A ball nut has to be kept from turning, and its position sensed; this part does both. Datum: rear face of the nut's flange, z = 0, z rearward.

The nut's body is 28 across and 28 long; its flange has flats at y = ±20. Four M5 screws arrive through the flange on a 38 circle, at 45°, reaching z = 10.5. Two sliding pads, 13 x 15.8 x 8.9, each with one M4 screw reaching 5.6 below it, run on ±x in channels whose floors are 31 from the axis. The pads need 0.1 to the floor. They are also the rear bearing of the rod, which is fixed to the nut's front and runs in a bush at the actuator's front end. With the rod retracted the channels end at z = 17.6, and a plate in a 52 well stands at z = 30; overrun is 3. A rubber ring 3 thick goes on the rear.

Two magnets, 10 x 3, 12 apart along z, face +y.

Torque reaches 1.43 N m. Quantity: 500 a year.

From the plate at z = 30 I take off 3 for overrun and 3 for the rubber ring, which leaves a collar 24 long. It is turned from 6061, 51 outside and 28 inside, and slides onto the nut's body. Aluminium keeps the magnets' field undisturbed.

The pads sit in grooves 15.86 wide whose floors are 22 from the axis: 22 + 8.9 leaves the 0.1 asked for. That floor is held to ±0.02, since it sets the play. The pads help guide the rod, so they should lie far back, but the channels end at z = 17.6. With their middle at z = 7 they reach 13.5, or 16.5 in overrun.

Under the groove 8 mm of metal remains for the M4 thread. The M5 threads are 12 deep. Flats 40 apart follow the nut, and the upper one has two seats 3 deep at z = 6 and 18, so the magnets lie flush.

The part in FreeCAD (millimetres):

```python
"""Nut carrier. A collar on the ball nut's body, with the nut's flange on z = 0. Its pads are the rod's rear bearing, as far from the bush as they can be."""

import math
import FreeCAD as App
import Part
from FreeCAD import Vector

OVERTRAVEL = 3  # from each end of the stroke to its bumper: the limit switch trips within 1, and 1000 kg stop in 1.5 more
LEAD_IN = 0.5
PITCH = {3: 0.5, 4: 0.7, 5: 0.8, 6: 1, 12: 1.75}
DRILL_PAST = 3  # pitches that a tap drill goes past its thread
WELL_X = 13.5
CHANNEL_FLOOR = 31
CHANNEL_W = 16
REAR_BUMPER = (36, 28.4, 3)
BUMPER_ROOM = 2  # metal to metal when a bumper touches; a run-in with 1000 kg squeezes it 0.8
BALL_NUT_D = 28
BALL_NUT_L = 38
NUT_FLANGE_T = 10
NUT_FLATS = 40
NUT_PCD = 38
NUT_SCREW_ANGLES = (45, 135, 225, 315)
BEARING_X = 12
RETAINER_T = 4
RETAINER_GAP = 0.5
RETAINER_X = WELL_X - RETAINER_GAP - RETAINER_T
NUT_X = BEARING_X - BUMPER_ROOM - OVERTRAVEL - BALL_NUT_L
CARRIER_D, CARRIER_X = 51, NUT_X + NUT_FLANGE_T
CARRIER_L = RETAINER_X - REAR_BUMPER[2] - OVERTRAVEL - CARRIER_X
PAD_PLAY = 0.1  # over each pad and on each side of it: the acetal runs free when hot, and still bears before the rod can cock in its bush
PAD_W = CHANNEL_W - 2 * PAD_PLAY
PAD_SEAT = 22
PAD_AT = 7
PAD_FIT = 0.06
PAD_T = CHANNEL_FLOOR - PAD_PLAY - PAD_SEAT
MAGNET_D, MAGNET_T, MAGNET_AT, MAGNET_SPAN, GLUE_GAP = 10, 3, CARRIER_L / 2, 12, 0.1  # the front one shows its north pole to the sensors, the rear one its south
MAGNET_SEATS = [MAGNET_AT + side * MAGNET_SPAN / 2 for side in (1, -1)]
NUT_THREAD = 12


def polar(radius, degrees):
    return radius * math.cos(math.radians(degrees)), radius * math.sin(math.radians(degrees))


NUT_SCREWS = [polar(NUT_PCD / 2, a) for a in NUT_SCREW_ANGLES]


def tapped_hole(d, depth, at, direction):
    """A blind thread from a point into the part, with its tap drill running on."""
    thread = Part.makeCylinder(d / 2, depth, at, direction)
    drill = Part.makeCylinder((d - PITCH[d]) / 2, depth + DRILL_PAST * PITCH[d], at, direction)
    return thread.fuse(drill)


def bore(d, depth, at, direction):
    """A flat-bottomed bore from a point into the part."""
    return Part.makeCylinder(d / 2, depth, at, direction)


def half_section(points):
    """The half section of a round piece, from (diameter, z) points."""
    corners = [Vector(d / 2, 0, z) for d, z in points]
    return Part.Face(Part.makePolygon(corners + corners[:1]))


def ring_points(outside, inside, length, c):
    """A ring on z = 0 with its four edges chamfered."""
    return [(inside + 2 * c, 0), (outside - 2 * c, 0), (outside, c), (outside, length - c),
            (outside - 2 * c, length), (inside + 2 * c, length), (inside, length - c), (inside, c)]


carrier = half_section(ring_points(CARRIER_D, BALL_NUT_D, CARRIER_L, LEAD_IN)).revolve(Vector(0, 0, 0), Vector(0, 0, 1), 360)
carrier = carrier.common(Part.makeBox(CARRIER_D + 1, NUT_FLATS, CARRIER_L, Vector(-(CARRIER_D + 1) / 2, -NUT_FLATS / 2, 0)))
for x, y in NUT_SCREWS:
    carrier = carrier.cut(tapped_hole(5, NUT_THREAD, Vector(x, y, 0), Vector(0, 0, 1)))
seat_w = PAD_W + PAD_FIT
for x in (PAD_SEAT, -PAD_SEAT - PAD_T):
    carrier = carrier.cut(Part.makeBox(PAD_T, seat_w, CARRIER_L, Vector(x, -seat_w / 2, 0)))
for side in (1, -1):
    carrier = carrier.cut(bore(4, PAD_SEAT, Vector(side * PAD_SEAT, 0, PAD_AT), Vector(-side, 0, 0)))
for z in MAGNET_SEATS:
    carrier = carrier.cut(bore(MAGNET_D + GLUE_GAP, MAGNET_T, Vector(0, NUT_FLATS / 2, z), Vector(0, -1, 0)))

result = carrier.removeSplitter()
Part.show(result)
```
